Job: the eye that connects a counterbalance's piston rod to the pin on a robot's upper arm. It swings through about 160° and is pulled with up to 53 kN, many times an hour.

On the pin sits a sealed roller bearing, 68 mm outside and 38 mm wide. Its outer ring has a groove starting 3 mm in from each end for a snap ring, 72.6 mm outside and 2 mm thick. The rod comes in at right angles to the pin. It has an M24 × 2 thread 30 mm long, and its shoulder must seat 85 mm from the pin's axis. The eye moves in a slot of the arm that is 52 mm wide, with its floor 52 mm from the pin's axis. Quantity is 300 a year.

The slot's floor is 52 mm from the pin, so I give the eye a radius of 47 mm and 5 mm of air. It is 38 mm wide, the same as the bearing, which leaves 14 mm of the slot for clearance. The outline is flame-cut from 40 mm S355 plate, with 3 mm to spare at the neck's end. Then both faces are milled to 38 mm wide, the neck's end is milled square at 85 mm for the rod's shoulder, and the bore and thread are machined.

The bearing's seat is bored 0.02 mm under 68 for a tight fit. At each side the bore opens to 77 mm, 5.1 mm deep, so that the snap rings sit in the bearing's grooves and bear on the seat's two ends. They hold the bearing both ways without a cover.

Beside the bearing 13 mm of metal is left, and 8.5 mm at the ring rooms, 896 mm² in all. 53 kN gives 59 MPa there, low enough for repeated load.

The neck is 42 mm wide and blends into the eye on 16 mm radii. The thread is 33 mm deep, and its drill stops 8 mm short of the bearing.

CAD program (build123d, mm):

```python
"""Rod eye."""

import math
from dataclasses import dataclass
from build123d import *

LEAD_IN = 1
RING_PRESS = 0.02
PITCH = {3: 0.5, 4: 0.7, 5: 0.8, 6: 1, 8: 1.25, 10: 1.5, 12: 1.75, 16: 2, 24: 3}
ROLLER = (40, 51, 68, 38)
SNAP_RING, SNAP_Z, SNAP_ROOM_D = (65.8, 72.6, 2), 3, 77  # WRE 68 in the outer ring's grooves, which begin so far from the bearing's ends; its counterbore in the eye
SNAP_FLANK = SNAP_Z + SNAP_RING[2] + 0.1
ROD_EYE_R, ROD_EYE_W, ROD_EYE_L = 47, 38, 85
ROD_THREAD = (24, 2, 30)


def right(y, x=0, z=0):
    """Looks toward -y; its own x and y are x and z."""
    return Plane((x, y, z), (1, 0, 0), (0, -1, 0))


def left(y, x=0, z=0):
    return Plane((x, y, z), (1, 0, 0), (0, 1, 0))


def front(x, y=0, z=0):
    return Plane((x, y, z), (0, 1, 0), (1, 0, 0))


CENTRE = ((0, 0),)


def turned(profile, plane=Plane.XY, rounds=()):
    """A profile of (radius, z) revolved about the plane's normal. rounds: (corner's index, radius)."""
    with BuildPart() as body:
        with BuildSketch(Plane.XZ) as section:
            with BuildLine():
                Polyline(*profile, close=True)
            make_face()
            for index, radius in rounds:
                fillet(section.vertices().sort_by_distance((*profile[index], 0))[0], radius)
        revolve(axis=Axis.Z)
    return plane.location * body.part


def rounded(points, radius=0):
    """A polygon with round corners; a point's third number is its own radius."""
    with BuildSketch() as outline:
        with BuildLine():
            Polyline(*[p[:2] for p in points], close=True)
        make_face()
        for p in points:
            if r := p[2] if len(p) > 2 else radius:
                fillet(outline.vertices().sort_by_distance((*p[:2], 0))[0], r)
    return outline.sketch


@dataclass
class Holes:
    """Holes from a plane inward: "drill", "tap", "ream" or "flat" (spot face, counterbore)."""

    name: str
    plane: Plane
    spots: tuple
    d: float
    depth: float
    kind: str = "drill"
    through: bool = False
    above: float = 0  # metal may stand this far over the plane
    fine: float = 0  # a fine thread's pitch
    point: int = 140  # the drill's angle

    @property
    def pitch(self):
        return self.fine or PITCH[self.d]

    @property
    def drill_d(self):
        return round(self.d - self.pitch, 2) if self.kind == "tap" else self.d - 0.3 if self.kind == "ream" else self.d

    @property
    def drill_depth(self):
        return self.depth + (1 if self.through else 3 * self.pitch if self.kind == "tap" else 2 if self.kind == "ream" else 0)

    @property
    def tip(self):
        return self.drill_d / 2 / math.tan(math.radians(self.point / 2))

    def places(self, lift=0):
        return [self.plane.location * Pos(x, y, lift) for x, y in self.spots]

    def solids(self):
        r, core, end = self.d / 2, self.drill_d / 2, self.drill_depth
        if self.through or self.kind == "flat":
            steps = [(r, -end), (0, -end)]
        else:
            steps = [(r, -self.depth), (core, -self.depth)] * (core < r) + [(core, -end), (0, -end - self.tip)]
        tool = turned([(0, self.above + 0.5), (r, self.above + 0.5), *steps])
        return [place * tool for place in self.places()]

    def threads(self):
        return [thread(False, self.d, a.position, b.position, self.pitch) for a, b in zip(self.places(), self.places(-self.depth))] if self.kind == "tap" else []


@dataclass
class Seat:
    """A bore from a plane inward, opened out from a cored or drilled hole; a fit has a lead-in."""

    name: str
    plane: Plane
    d: float
    depth: float
    cored: float = 0
    fit: bool = True

    def solids(self):
        r = self.d / 2
        mouth = [(0, 0.5), (r + LEAD_IN + 0.5, 0.5), (r, -LEAD_IN)] if self.fit else [(0, 0.5), (r, 0.5)]
        return [turned([*mouth, (r, -self.depth), (0, -self.depth)], self.plane)]


def machine(cuts):
    """Takes the cuts out of the part that is being built."""
    add([solid for cut in cuts for solid in cut.solids()], mode=Mode.SUBTRACT)


def thread(male, d, start, end, pitch=0):
    return {"male": male, "d": d, "pitch": pitch or PITCH[d], "from": list(start), "to": list(end)}


def eye_outline(radius, length, half, root, tip=2):
    """A round eye with a neck along +x."""
    with BuildSketch() as outline:
        Circle(radius)
        add(rounded([(0, -half, 0), (length, -half, tip), (length, half, tip), (0, half, 0)]))
        fillet([v for v in outline.vertices() if abs(math.hypot(v.X, v.Y) - radius) < 0.01 and abs(abs(v.Y) - half) < 0.01], root)
    return outline.sketch


def eye_seat(width, bearings):
    """The seat of an eye's bearings, which ends on a snap ring at each side."""
    depth = SNAP_FLANK - (bearings * ROLLER[3] - width) / 2
    rooms = [Seat("snap ring room", face, SNAP_ROOM_D, depth, fit=False) for face in (right(-width / 2), left(width / 2))]
    return [*rooms, Seat("bearing seat", right(depth - width / 2), ROLLER[2] - RING_PRESS, width - depth + 1)]


rod_eye_thread = Holes("rod thread", front(ROD_EYE_L), CENTRE, ROD_THREAD[0], ROD_THREAD[2] + 3, "tap", fine=ROD_THREAD[1])
ROD_EYE_CUTS = [*eye_seat(ROD_EYE_W, 1), rod_eye_thread]


def rod_eye_outline():
    return eye_outline(ROD_EYE_R, ROD_EYE_L, 21, 16)


outline = rod_eye_outline()
thickness = ROD_EYE_W
cuts = ROD_EYE_CUTS
plane = right(ROD_EYE_W / 2)

with BuildPart() as part:
    extrude(plane * outline, thickness, dir=plane.z_dir)
    if cuts:
        machine(cuts)

result = part.part
```
